A robot stands on a steel floor plate, 1,120 mm long, 1,200 mm wide and 30 mm thick, with corners of 10 mm radius. The plate is craned about with the robot on it. Two rails, one along each 1,120 mm edge, are to stiffen it.

- Together the rails must at least double the plate's bending stiffness along that edge.
- Each stands on the plate's top and may not overhang it.
- Floor anchors sit 430 mm from the plate's middle line, and their spanner needs 40 mm around them. The plate's edge is at 600 mm.
- Wet glaze dust lies on the floor, and people handle the rail's ends.
- 400 rails a year.

Stiffness per kilogram calls for a hollow section standing on the plate. I take stock box section in S235, 100 x 50 x 4 mm, which welds readily to the plate. The plate alone has 1200 x 30³/12 = 2.7 million mm⁴. Each rail adds 1,095 mm² with its middle 40 mm above the plate's. Fully joined, plate and two rails reach about 6.9 million, or 2.6 times the plate.

With its middle 545 mm out, the rail covers 495 to 595 mm. That clears the spanner's room at 470 and stays 5 mm inside the edge.

Sawing to 1,100 mm is the only shaping. It ends the rail where the plate's corner curves begin. The cut ends get a 0.5 mm chamfer inside and outside for the hands. They stay open, so water can run out. Paint goes on after welding.

The part in CadQuery (millimetres):

```python
"""Floor rail."""

import cadquery as cq

EDGE_BREAK = 0.5
FLOOR_PLATE, FLOOR_CORNER = (1120, 1200, 30), 10
RAIL = (100, 50, 4, 8)
RAIL_LONG = FLOOR_PLATE[0] - 2 * FLOOR_CORNER

wide, high, wall, corner = RAIL
bore = (
    cq.Workplane("XY")
    .box(RAIL_LONG, wide - 2 * wall, high - 2 * wall)
    .edges("|X")
    .fillet(corner - wall)
)
rail = (
    cq.Workplane("XY")
    .box(RAIL_LONG, wide, high)
    .edges("|X")
    .fillet(corner)
    .cut(bore)
    .faces("|X")
    .edges()
    .chamfer(EDGE_BREAK)
)

result = rail
```
